- Front block of a sewer crawler's camera platform: it bears the rolling camera fork and houses six lamps. 200 a year.
- Datum: roll axis and rear face; sideways, then up.
- Two 20 × 32 × 7 bearings, starting 1.5 and 12 mm from the rear face. Up to 330 N on each.
- Lamps at (±19, 49), (±44, 31), (±43, −28), on a board behind a sealed front plate.
- Behind: a 63.5 × 50.8 mm tube round the axis, drawn on by M4 rods at (22, 16) and (−22, −16); the roll drive's M3 screws at (0, ±19).
- Platform housing: M5 screws from behind at (±30, 38), M4 screws from the front at (±33, 60.5), leads at (0, 60), a 12 mm bush at (0, 40).
- Leads must reach both lamps and tube.
- IP68, 1 bar inside. Stay within 140 × 140 × 25 mm.

Bearings, lamps and three sealed joints all refer to one axis, so I mill them in one piece of 6061, 124 × 124 × 20 mm, and anodise it.

The bearing seats are bored from both faces, with a 3.5 mm web between them. They stand in a 38 mm boss, and the lamp room is milled 5.5 mm deep round it. A cord groove follows the room's edge; the M4 joint screws pass outside it, so their holes need no seals.

At the rear, a 1.5 mm recess locates the tube, with its cord groove in the floor. A small ring groove seals the lead hole against the housing. From there a channel 8.2 mm wide, sunk into the lamp room's floor, brings the leads down and back into the tube. That way none of them crosses a joint outside a seal.

The rear edges are bevelled on the flanks and the upper corners, and each flank has four scallops.

The model, in build123d:

```python
"""Lamp block. Front block, along Z from the housing: roll bearings in its boss, lamps in the room round it."""

from math import radians, tan
from build123d import *

PITCH = {2: 0.4, 2.5: 0.45, 3: 0.5, 4: 0.7, 5: 0.8, 6: 1, 8: 1.25, 12: 1.5}
CLEAR = {2: 2.4, 2.5: 2.9, 3: 3.4, 4: 4.5, 5: 5.5}
GROOVE_W = 2.1
GROOVE_DEPTH = 1.15
LEAD_IN = 0.5
N7 = -0.02
AXLE_Z = 110
PIVOT_Z = AXLE_Z + 42
RISE = 220
TOP_Z = PIVOT_Z + RISE
HOUSING_FRONT = 176
LUG_SCREWS = ((30, -2), (-30, -2))
JOINT_SCREW_Y, JOINT_Z, JOINT_SEAL_D, JOINT_WIRE_Z = 33, 20.5, 10.5, 20
ROLL_Z = TOP_Z - 40
BLOCK_T = 20
LAMP_FLOOR = 14.5
BLOCK_SIDE = ((42, -52), (62, -34), (62, 36), (50, 59), (32, 72))
BLOCK_BEVELS, BEVEL_SLOPE = (((55, -50), (55, 42.5)), ((55, 42.5), BLOCK_SIDE[-1])), 30  # their feet on the rear face
JOINT_SCREWS = [(y, TOP_Z - ROLL_Z + JOINT_Z) for y in (JOINT_SCREW_Y, -JOINT_SCREW_Y)]
SCALLOPS = (-24, -8, 8, 24)
PLATE_SCREWS = [(0, 68.6), (0, -48.6)] + [(s * y, z) for y, z in ((58.4, 32), (58.4, -16), (41, -48)) for s in (1, -1)]
LAMP_BOARD_HOLES = ((-30, 0), (30, 0), (0, -30), (12, 34))
LAMP_WIRE = (-21, 14)
TUBE_W = 63.5
TUBE_H = 50.8
TUBE_WALL = 3.175
TUBE_R = 6.35
TUBE_SEAT = 1.5
TIE_RODS = ((22, 16), (-22, -16))
BRIDGE_SCREW_Z = 19
ROLL_BEARINGS = (177.5, 188)
UP = (0, 0, 1)
DOWN = (0, 0, -1)
SIDES = (1, -1)  # left, right
ON_BASE = (Align.CENTER, Align.CENTER, Align.MIN)


def grid(w, h, x=0, y=0):
    """The corners of a rectangle, anticlockwise."""
    return [(x - w / 2, y - h / 2), (x + w / 2, y - h / 2), (x + w / 2, y + h / 2), (x - w / 2, y + h / 2)]


def both_sides(side):
    return [*side, *((-y, z) for y, z in side[::-1])]


def grown(points, by):
    """An anticlockwise polygon with every side moved outward."""
    out = []
    for a, b, c in zip(points[-1:] + points[:-1], points, points[1:] + points[:1]):
        m, n = (Vector(q[1] - p[1], p[0] - q[0]).normalized() for p, q in ((a, b), (b, c)))
        shift = (m + n) * (by / (1 + m.dot(n)))
        out.append((b[0] + shift.X, b[1] + shift.Y))
    return out


def rounded(points, radius, grow=0):
    """Sketch of a polygon with round corners."""
    with BuildSketch() as sketch:
        Polygon(*grown(list(points), grow), align=None)
        fillet(sketch.vertices(), radius + grow)
    return sketch.sketch


def pad(plane, sketch, height):
    extrude(plane * sketch, amount=height, dir=plane.z_dir)


def pocket(plane, sketch, depth):
    extrude(plane * sketch, amount=depth, dir=-plane.z_dir, mode=Mode.SUBTRACT)


def seal_groove(plane, points, radius):
    with BuildSketch() as groove:
        add(rounded(points, radius, GROOVE_W / 2))
        add(rounded(points, radius, -GROOVE_W / 2), mode=Mode.SUBTRACT)
    pocket(plane, groove.sketch, GROOVE_DEPTH)


def ring_groove(plane, d):
    with BuildSketch() as groove:
        Circle((d + GROOVE_W) / 2)
        Circle((d - GROOVE_W) / 2, mode=Mode.SUBTRACT)
    pocket(plane, groove.sketch, GROOVE_DEPTH)


def drill(points, out, d, depth):
    """Holes into a face whose outward normal is out."""
    with Locations(*[Plane(p, z_dir=out).reverse() for p in points]):
        Cylinder(d / 2, depth, align=ON_BASE, mode=Mode.SUBTRACT)


def sink(points, out, top, d):
    """A 90 degree countersink from diameter top down to d."""
    with Locations(*[Plane(p, z_dir=out).reverse() for p in points]):
        Cone(top / 2, d / 2, (top - d) / 2, align=ON_BASE, mode=Mode.SUBTRACT)


def tap(points, out, m, depth, pitch=None):
    """Blind threads, with the tap drill's run-out under them."""
    pitch = pitch or PITCH[m]
    drill(points, out, m, depth)
    drill(points, out, round(m - pitch + 0.01, 1), depth + 2 * pitch)


def seat(points, out, d, depth):
    """A bore with its lead-in."""
    drill(points, out, d, depth)
    sink(points, out, d + 2 * LEAD_IN, d)


def level(points, z):
    return [(x, y, z) for x, y in points]


LAMP_ROOM = both_sides(((38.5, -42.8), (52.8, -30), (52.8, 35), (11, 63.2)))
LAMP_SEAL = (grown(LAMP_ROOM, 2.2), 8.7)
TUBE_SEAL = (grid(TUBE_W - TUBE_WALL, TUBE_H - TUBE_WALL), TUBE_R - TUBE_WALL / 2)

front, wire = Plane.XY.offset(BLOCK_T), (0, TOP_Z - ROLL_Z + JOINT_WIRE_Z)
with BuildPart() as part:
    pad(Plane.XY, rounded(both_sides(BLOCK_SIDE), 4), BLOCK_T)
    for (a, b), s in ((foot, s) for foot in BLOCK_BEVELS for s in SIDES):
        along = Vector(s * (b[0] - a[0]), b[1] - a[1]).normalized()
        with BuildSketch(Plane((s * a[0], a[1], 0), x_dir=along.cross(Vector(UP)) * s, z_dir=along * -s)):
            Polygon((0, 0), (BLOCK_T, 0), (BLOCK_T, BLOCK_T / tan(radians(BEVEL_SLOPE))), align=None)
        extrude(amount=100, both=True, mode=Mode.SUBTRACT)
    drill([(s * (BLOCK_SIDE[1][0] + 2), z, 0) for s in SIDES for z in SCALLOPS], DOWN, 10, 15)
    # lamp room and wire channel
    with BuildSketch(front):
        add(rounded(LAMP_ROOM, 6.5))
        Circle(19, mode=Mode.SUBTRACT)
    extrude(amount=LAMP_FLOOR - BLOCK_T, mode=Mode.SUBTRACT)
    with BuildSketch(Plane.XY.offset(LAMP_FLOOR)):
        SlotCenterPoint(((wire[0] + LAMP_WIRE[0]) / 2, (wire[1] - 1 + LAMP_WIRE[1]) / 2), LAMP_WIRE, 8.2)
    extrude(amount=-8, mode=Mode.SUBTRACT)
    drill(level([wire, LAMP_WIRE], 0), DOWN, 6, LAMP_FLOOR - 8)
    drill(level(JOINT_SCREWS, BLOCK_T), UP, CLEAR[4], BLOCK_T)
    seal_groove(front, *LAMP_SEAL)
    tap(level(PLATE_SCREWS, BLOCK_T), UP, 2.5, 7)
    tap(level(LAMP_BOARD_HOLES, LAMP_FLOOR), UP, 2.5, 5.5)
    # rear: seats of the tube, the housing's seal and the end bush
    pocket(Plane.XY.offset(TUBE_SEAT), rounded(grid(TUBE_W, TUBE_H), TUBE_R, 0.2), TUBE_SEAT)
    seal_groove(Plane.XY.offset(TUBE_SEAT + GROOVE_DEPTH), *TUBE_SEAL)
    ring_groove(Plane((*wire, GROOVE_DEPTH)), JOINT_SEAL_D)
    drill([(0, TOP_Z - ROLL_Z, 0)], DOWN, 12, 5)
    tap([(y, TOP_Z - ROLL_Z + z, 0) for y, z in LUG_SCREWS], DOWN, 5, 9.3)
    tap(level(TIE_RODS, TUBE_SEAT), DOWN, 4, 8)
    tap([(0, s * BRIDGE_SCREW_Z, TUBE_SEAT) for s in SIDES], DOWN, 3, 6.5)
    seat([(0, 0, TUBE_SEAT)], DOWN, 32 + N7, 7)  # 6804
    seat([(0, 0, BLOCK_T)], UP, 32 + N7, HOUSING_FRONT + BLOCK_T - ROLL_BEARINGS[1])
    drill([(0, 0, BLOCK_T)], UP, 28, BLOCK_T)

result = part.part
```
